Air trapped at the end of a press cylinder's stroke escapes through a small bleed in the end cap, and this screw sets how fast, from shut to fully open in two turns of a screwdriver. Measured from its mouth, the hole is 8 mm wide to a depth of 10 mm, tapped M6 to 19 mm, then 5 mm wide as far as the seat, which is the edge of a 3 mm hole at 21.5 mm; air enters from the side at 18 to 21 mm, a 5.5 × 1.5 mm O-ring must seal in the 8 mm part, and a circlip with its inner face 2 mm deep limits the way out. Each press has two, so 600 are needed a year, and unoiled air at 8 bar pushes each outward with 0.8 N/mm² × 50 mm² = 40 N.

Two turns of M6 move the needle 2 mm, so the point's taper has to spread the whole opening over that distance. It narrows from 4 to 2 mm over a length of 4 mm. Shut, it meets the 3 mm seat halfway along; fully open, its tip is level with the seat and leaves π/4 × (3² − 2²) = 3.9 mm² for the air.

Brass turns cleanly and does not rust in unoiled air. Point, thread and O-ring groove are cut in one chucking, so the point runs true to the thread and closes evenly.

The 7.8 mm head slides in the 8 mm bore and carries the O-ring in a 5.5 mm groove. That squeezes the ring from 1.5 to 1.25 mm, enough to seal and to hold the setting by friction. The head is 5.5 mm long and stays 0.5 mm off the bore's floor when the needle is shut, so the point seats first. When the needle is backed out, the head meets the circlip. The screwdriver slot is 1.2 mm wide and deep.

CAD program (FreeCAD, mm):

```python
"""Cushion needle. The slotted head lies at z = 0, the point toward -z"""

import FreeCAD as App
import Part
from FreeCAD import Vector

M6 = 6
M8 = 8
M12 = 12
M16 = 16
UNDERCUT_D, UNDERCUT_W = {M6: 4.4, M8: 6, M12: 10, M16: 13.7}, {M6: 2, M8: 2, M12: 3, M16: 3}  # thread undercuts after DIN 76
SMALL_GROOVE_W = 2.1
NEEDLE_BORE = 8
NEEDLE_HEAD_L, NEEDLE_THREAD_END, NEEDLE_STEM_END, NEEDLE_L = 5.5, 13.5, 15.5, 19.5
NEEDLE_HEAD_D, NEEDLE_STEM_D, NEEDLE_TIP_D, NEEDLE_RING_D, NEEDLE_RING_AT, NEEDLE_SLOT = 7.8, 4, 2, 5.5, 3.3, 1.2


def section(*points):
    """Half section (radius, z) of a round piece."""
    corners = [Vector(r, 0, z) for r, z in points]
    return Part.Face(Part.makePolygon(corners + corners[:1]))


def ring(inner, outer, z, height):
    """Half section of a plain ring or groove between two diameters."""
    return section((inner / 2, z), (outer / 2, z), (outer / 2, z + height), (inner / 2, z + height))


def undercut(thread, z):
    """Half section of the groove in which a thread ends, from z upward."""
    return ring(UNDERCUT_D[thread], thread, z, UNDERCUT_W[thread])


def revolve(face):
    """Full turn of a half section about the z axis."""
    return face.revolve(Vector(0, 0, 0), Vector(0, 0, 1), 360)


head = NEEDLE_HEAD_D / 2
needle = revolve(section((0, -NEEDLE_L), (NEEDLE_TIP_D / 2, -NEEDLE_L), (NEEDLE_STEM_D / 2, -NEEDLE_STEM_END), (NEEDLE_STEM_D / 2, -NEEDLE_THREAD_END),
                         (M6 / 2 - 0.6, -NEEDLE_THREAD_END), (M6 / 2, 0.6 - NEEDLE_THREAD_END), (M6 / 2, -NEEDLE_HEAD_L), (head, -NEEDLE_HEAD_L), (head, 0), (0, 0)))
needle = needle.cut(revolve(ring(NEEDLE_RING_D, NEEDLE_BORE, -NEEDLE_RING_AT - SMALL_GROOVE_W / 2, SMALL_GROOVE_W)))
needle = needle.cut(revolve(undercut(M6, -NEEDLE_HEAD_L - UNDERCUT_W[M6])))
needle = needle.cut(Part.makeBox(NEEDLE_BORE, NEEDLE_SLOT, NEEDLE_SLOT, Vector(-NEEDLE_BORE / 2, -NEEDLE_SLOT / 2, -NEEDLE_SLOT)))

result = needle.removeSplitter()
Part.show(result)
```
